Each corner of a 380 kg welding cart rolls on a bought caster, and this piece joins the caster to the frame. The caster's top plate is 92 mm square and 4 mm thick, with four 9 mm holes on a 70 mm square. Its wheel trails 56 mm from the centre. At the front, the pad fills a 95 mm gap between two parallel tubes. At the rear it sits in the corner between two tubes, held along two edges only, with the caster's centre 55 mm from one and 47.5 mm from the other. The tubes are 40 mm high with 2 mm walls, and a deck closes the space above before the casters go on. On uneven floors one wheel may carry half the cart, 1.9 kN. The yearly need is 1,200.

The rear corner decides the thickness. With the wheel trailing away from the side tube, and that edge alone holding, the moment is 1,900 × (55 + 56) mm = 211 N m. The straight part of the edge is 85 mm long. At 10 mm thick the plate sees about 149 MPa, under the 235 of S235. The tube's 2 mm wall could not take that moment from one edge: over the plate's 10 mm it makes a pull of 21 kN, or 248 N on each millimetre of the edge, and a strip of the wall yields at about 70. Both rear edges must therefore be welded along their whole straight length. Together they hold the pad by upright forces of at most about 3 kN near their ends, some 50 MPa over 30 mm of weld with a 2 mm throat.

The plate is 110 × 95 mm. The 95 mm fills the front gap, and half of each side sets the caster's distance from the rear tubes, so one pad serves all four corners.

Nobody can hold a nut above it once the deck is on. The four holes are therefore tapped M8 right through, and an M8 × 12 screw finds 8 mm of thread behind the caster's plate.

It is laser cut, drilled and tapped in a jig, and tumbled to break its edges. The corners have a 5 mm radius.

CAD program (OpenSCAD, mm):

```openscad
// Caster pad.

$fn = 96;

PAD_W = 110;
PAD_L = 95;
PAD_T = 10;
PAD_R = 5;
CASTER_PITCH = 70;
CASTER_BOLT_D = 8;
eps = 0.01;

CASTER_BOLTS = [for (x = [-1, 1], y = [-1, 1]) [x * CASTER_PITCH / 2, y * CASTER_PITCH / 2]];

module pad() {
    difference() {
        linear_extrude(PAD_T)
            offset(r = PAD_R)
                square([PAD_W - 2 * PAD_R, PAD_L - 2 * PAD_R], center = true);

        for (at = CASTER_BOLTS)
            translate([at[0], at[1], -eps])
                cylinder(d = CASTER_BOLT_D, h = PAD_T + 2 * eps);
    }
}

pad();
```
